Datum: top face of the valve's flange at z = 0, on the valve's axis.

- Closes the top of a battery's relief valve, keeps dirt and knocks off its flame-stopping disc, and lets gas out sideways.
- Ceramic disc: 25 mm across, top at z = -0.3, in a pocket 25.4 mm across at the flange's face. It must not be able to lift out.
- ABS flange with 16 evenly spaced notches, each 1.8 mm wide and 1.2 mm deep, reaching out to a radius of 14.8 mm.
- A ring-shaped key, put on from above, screws the whole valve in and out by this part, with 4 N m.
- Gas arrives through two outer holes of 1.5 mm; the way out must be far wider.
- Battery room, -20 to +50 °C, acid mist.
- 20,000 a year.

One set of ribs does three jobs here. Sixteen of them, 1.6 mm wide, hold a 27 mm disc 1.1 mm above the flange, and the gas leaves between them. At their inner ends the gaps add up to (68 - 26) x 1.1 = 46 mm², against 3.5 mm² in the two holes.

The ribs reach in over the ceramic disc's edge, 0.3 mm above it, so it cannot lift out. Their heels drop 1.2 mm into the flange's notches, where they are cemented. They also stand 1.2 mm out beyond the cap's disc, and the key grips them there. At 4 N m each heel passes on about 18 N over 2.3 mm², or 8 MPa.

ABS bonds to the ABS flange with solvent cement. The cap is injection moulded and parted under its disc, with the 1.5 mm disc and the ribs of nearly equal thickness.

The part in CadQuery (millimetres):

```python
"""Valve cap. Its ribs take the plug key, stand in the flange's notches and trap the arrester; gas leaves between them."""

from math import radians, tan
import cadquery as cq

DRAFT = 1
CAP_D, CAP_H, CAP_T = 27, 2.6, 1.5
CAP_RIBS, CAP_RIB_W, CAP_RIB_R = 16, 1.6, 14.7
NOTCH_DEPTH = 1.2
ARRESTER_D = 25
ARRESTER_PLAY = 0.3


def lean(height, angle=DRAFT):
    return height * tan(radians(angle))


def section(*points):
    """Half section of a round feature, from (radius, height) corners."""
    return cq.Workplane("XZ").polyline(points).close()


def cone(d, z0, z1, angle=DRAFT):
    """Half section of a boss or bore that is d across at z0 and narrows toward z1."""
    return section((0, z0), (d / 2, z0), (d / 2 - lean(abs(z1 - z0), angle), z1), (0, z1))


heel, top = ARRESTER_D / 2 + ARRESTER_PLAY, CAP_H - 0.4
rib = section(
    (heel - 2, 0), (heel, 0), (heel, -NOTCH_DEPTH), (CAP_RIB_R, -NOTCH_DEPTH), (CAP_RIB_R, top), (heel - 2, top)
).extrude(CAP_RIB_W / 2, both=True)

cap = (
    cone(CAP_D, CAP_H - CAP_T, CAP_H)
    .revolve(360, (0, 0, 0), (0, 1, 0))
    .faces(">Z")
    .edges()
    .fillet(0.3)
)
for i in range(CAP_RIBS):
    cap = cap.union(rib.rotate((0, 0, 0), (0, 0, 1), i * 360 / CAP_RIBS))

result = cap
```
